A proximity switch tells the press that the picker's arm is fully up, and it needs a holder on the carriage. The carriage offers a flat upright face with two M4 threads, 19 mm apart on a level line. From the left thread, the switch's two M3 threads must come 10 mm to the right, at 18 and 30 mm below, with the switch's mounting face in the same plane as the carriage's. The foot of the arm rises to 41 mm below the line and must not touch the holder. The switch weighs 25 g and is braked hard with the carriage at each shot. The air carries oil mist. Quantity: 400 a year.

Both mounting faces lie in one plane, so the holder can be a flat plate with no bend. Its accuracy is then that of the laser cut.

It is 2 mm DC01, 37 mm wide and 44 high, zinc plated against the oil mist. At 25 g the switch hardly loads it; the thickness is there for handling and for seating the screws.

The upper part overlaps the carriage's face and has two 4.5 mm holes. Below it, two 3.4 mm holes, 12 mm apart, take the switch, which sits behind the plate. The lower edge ends 38 mm below the upper screws. That leaves 3 mm to the arm's foot at the top of its travel. The corners are rounded, as hands work close by.

CAD program (FreeCAD, mm):

```python
"""Switch plate. x runs to the right and z up; the carriage's face is at y = -50, its left M4 thread at x = -15, z = -50."""

import FreeCAD as App
import Part
from FreeCAD import Vector

NY = Vector(0, -1, 0)
CLEARANCE = {3: 3.4, 4: 4.5, 5: 5.5, 6: 6.6, 8: 9, 10: 11}


def cleared(points, way, m, depth):
    return [Part.makeCylinder(CLEARANCE[m] / 2, depth, p, way) for p in points]


def on_y(y, points):
    return [Vector(x, y, z) for x, z in points]


THICK = 2
BUFFER_Y = (-50, -26)
SWITCH_PLATE_SCREWS = [(-15, -50), (4, -50)]
UP_SWITCH_SCREWS = [(-5, -68), (-5, -80)]


def outline(corners, y, thick):
    """A polygonal plate from y toward -y; a third number rounds that corner."""
    points = on_y(y, [c[:2] for c in corners])
    plate = Part.Face(Part.makePolygon(points + points[:1])).extrude(NY * thick)
    for p, c in zip(points, corners):
        if len(c) == 3:
            plate = round_at(plate, p + NY * (thick / 2), c[2])
    return plate


def round_at(plate, point, radius):
    edges = [e for e in plate.Edges if e.CenterOfMass.distanceToPoint(point) < 0.001]
    return plate.makeFillet(radius, edges)


part = outline([(-23, -44, 2), (-23, -88, 4), (2, -88, 4), (14, -66, 8), (14, -44, 2)], BUFFER_Y[0], THICK)
holes = cleared(on_y(BUFFER_Y[0], SWITCH_PLATE_SCREWS), NY, 4, THICK) + cleared(on_y(BUFFER_Y[0], UP_SWITCH_SCREWS), NY, 3, THICK)

result = part.cut(holes)
Part.show(result)
```
